At one front corner of a robot, two push buttons are reached through a slot between the covers, and a castor turns just below. One piece should carry the buttons and keep fingers from the castor. Heights are from the chassis plate's top face; distances outward are from the buttons' mounting face.

- The slot is open from 15 to 55 mm up.
- Each button needs a 22.5 mm hole. Its head is 27 mm across, and the nut behind it 28 mm.
- The plate is 6 mm thick and ends 24 mm outward. It has two M4 threads, 15 mm outward and 44 mm apart.
- The castor's wheel sweeps out under this corner, as far as 55 mm outward. Its top is 36 mm below the datum.
- A thumb presses with up to 50 N.
- The piece is in sight and is wiped daily.
- 300 a year.

Three faces are wanted: one for the buttons, one to screw down, and one in front of the castor. A stepped sheet gives all three, so this is 2 mm S235, laser-cut, deburred, bent and painted. Bare, it would rust under the daily wiping.

The riser holds the buttons 33 mm up, where their heads lie wholly in the slot. A pitch of 32 mm leaves 4 mm between the nuts, and 68 mm of width holds both. A 50 N push bends the riser's foot with about 1.6 N m, or 35 MPa.

The shelf runs 32 mm outward, past the plate's edge, and the apron drops from there to 28 mm below the datum. That is 8 mm above the wheel, which can still swing underneath. The apron's sides are turned back by 22 mm as cheeks below the plate's level, which close its ends that far.

This keeps off fingers that slip down from the buttons, but not all others. The wheel swings out up to 23 mm past the apron, and a finger can reach it from below or from behind the cheeks. The need is only partly met, and that risk stays open. The apron must at least carry a label, 50 x 20 mm, that warns against reaching under it.

The model, in build123d:

```python
"""Button panel. A step at the front right corner: the riser takes two buttons, the apron hangs in front of the castor."""

from math import cos, radians, sin
from build123d import *

def sind(angle):
    return sin(radians(angle))


def cosd(angle):
    return cos(radians(angle))


def pair(x, y):
    return [(x, -y), (x, y)]


def spots(places, points, z=0):
    """A place at each of the points, z above each of the places."""
    return [at * Pos(x, y, z) for at in places for x, y in points]


def facing(x, y, z, heading):
    """A place whose z axis lies level and points along the heading, and whose y axis points up."""
    return Plane((x, y, z), x_dir=(-sind(heading), cosd(heading), 0), z_dir=(cosd(heading), sind(heading), 0)).location


CLEAR = {3: 3.4, 4: 4.5, 5: 5.5, 6: 6.6}  # ISO 273 medium clearance holes
CHASSIS_Z, CHASSIS_T = 155, 6
CHASSIS_TOP = CHASSIS_Z + CHASSIS_T
THIN = 2
BUTTON_HOLE = 22.5
BUTTON_PANEL, BUTTON_Z, BUTTON_PITCH = (68, 32, 133, 214), 194, 32  # width, shelf, bottom, top; heights among the constants are from the floor, the model's own from the plate's top face
PANEL_CHEEK = (22, 20)  # the apron's sides are turned back under the chassis: length and height
PANEL_SCREWS = pair(15, 22)
PANEL_FACE = facing(0, 0, BUTTON_Z - CHASSIS_TOP, 0)


def mirrored(half):
    return half + [(x, -y, *r) for x, y, *r in reversed(half) if y]


def outline(corners, inset=0):
    """A polygon whose corners are (x, y) or (x, y, radius)."""
    if sum(a[0] * b[1] - a[1] * b[0] for a, b in zip(corners, corners[1:] + corners[:1])) < 0:
        corners = corners[::-1]
    with BuildSketch() as plan:
        Polygon(*[corner[:2] for corner in corners], align=None)
        for x, y, *radius in corners:
            if radius:
                fillet(plan.vertices().sort_by_distance((x, y, 0))[0], radius[0])
        if inset:
            offset(amount=-inset)
    return plan.sketch


def folded(line, thickness, radius=None):
    """The section of a bent sheet about its middle line; the inside radius is one thickness unless given."""
    points = [Vector(p) for p in line]
    ways = [(b - a).normalized() for a, b in zip(points, points[1:])]
    sides = []
    for side in (1, -1):
        edge = []
        for point, before, after in zip(points, ways[:1] + ways, ways + ways[-1:]):
            mitre = (before + after).rotate(Axis.Z, 90) / (1 + before.dot(after))
            corner, turn = point + mitre * side * thickness / 2, before.cross(after).Z * side
            edge.append((corner.X, corner.Y, (radius or thickness) + thickness * (turn < 0)) if turn else (corner.X, corner.Y))
        sides += edge[::side]
    return outline(sides)


width, shelf, bottom, top = BUTTON_PANEL
half, side, back = THIN / 2, width / 2 + 1.5 * THIN, shelf - PANEL_CHEEK[0]
with BuildPart() as panel:
    extrude(Plane.XZ * folded([(-half, top - CHASSIS_TOP), (-half, half), (shelf - half, half), (shelf - half, bottom - CHASSIS_TOP)], THIN),
            width / 2, both=True)
    extrude(Plane.XY.offset(bottom - CHASSIS_TOP) * folded(mirrored([(back, side), (shelf - half, side)]), THIN), PANEL_CHEEK[1], dir=(0, 0, 1))
    with Locations(*spots([PANEL_FACE], [(-BUTTON_PITCH / 2, 0), (BUTTON_PITCH / 2, 0)])):
        Hole(BUTTON_HOLE / 2, THIN)
    with Locations(*PANEL_SCREWS):
        Hole(CLEAR[4] / 2)

result = panel.part
```
